Six motor leads leave an oil-filled drum through a hollow shaft, where a rubber plug is squeezed round them. Design the piece that passes the pressure of a screwed ring to that plug.

Interfaces, all on one axis:
- Rubber plug: 18.5 mm in diameter, in a pocket of that size.
- Leads: 1.6 mm over their insulation, evenly spaced on a 9 mm circle, at up to 400 V.
- Screwed ring: its end face bears from 13 to 18 mm diameter and turns while it is tightened.
- The piece comes in through the ring's M20 × 1.5 thread, 18.38 mm at its crests.

The plug must be pressed evenly, and neither it nor the leads may be twisted. Warm oil may reach the piece. One goes in each drum, 3,000 a year.

Without a plate in between, the turning ring would drag the rubber round and press only its rim. The plate has to be stiff, smooth and insulating, since live leads run through it. G10 glass laminate is all three, and it withstands warm oil.

It is a flat disc cut from 3 mm sheet and tumbled, so no sharp edge meets a lead. The diameter is 18.2 mm: it passes the thread's crests with 0.18 mm to spare and still covers nearly the whole plug.

Six 2.2 mm holes on the 9 mm circle let the 1.6 mm leads slide through while the plug is squeezed. The leads needn't keep the disc from turning: under the same thrust the rubber holds it with a friction of about 0.5 at a mean radius of 6.1 mm, and the smooth metal ring drags it with about 0.2 at 7.8 mm, half the torque. So the ring slips on its face. The bridges between holes are 2.3 mm wide. The holes reach out to 11.2 mm diameter, inside the ring's 13 mm opening, so the ring bears on solid laminate all round. There is no centre hole, because the rubber would bulge into it.

CAD program (FreeCAD, mm):

```python
"""Lead washer. Presses on the lead seal"""

import math

import FreeCAD as App
import Part
from FreeCAD import Vector

SEAL_POCKET_D = 18.5
LEAD_WASHER_D, LEAD_WASHER_T, LEAD_WASHER_HOLE = SEAL_POCKET_D - 0.3, 3, 2.2
LEADS, LEAD_CIRCLE = 6, 9


def bore(piece, diameter, start, end, at=(0, 0)):
    """Takes a round hole along Z out of the piece that is being built."""
    return piece.cut(Part.makeCylinder(diameter / 2, abs(end - start), Vector(*at, min(start, end))))


washer = Part.makeCylinder(LEAD_WASHER_D / 2, LEAD_WASHER_T)
for i in range(LEADS):
    angle = 2 * math.pi * i / LEADS
    at = (LEAD_CIRCLE / 2 * math.cos(angle), LEAD_CIRCLE / 2 * math.sin(angle))
    washer = bore(washer, LEAD_WASHER_HOLE, 0, LEAD_WASHER_T, at)

result = washer
Part.show(result)
```
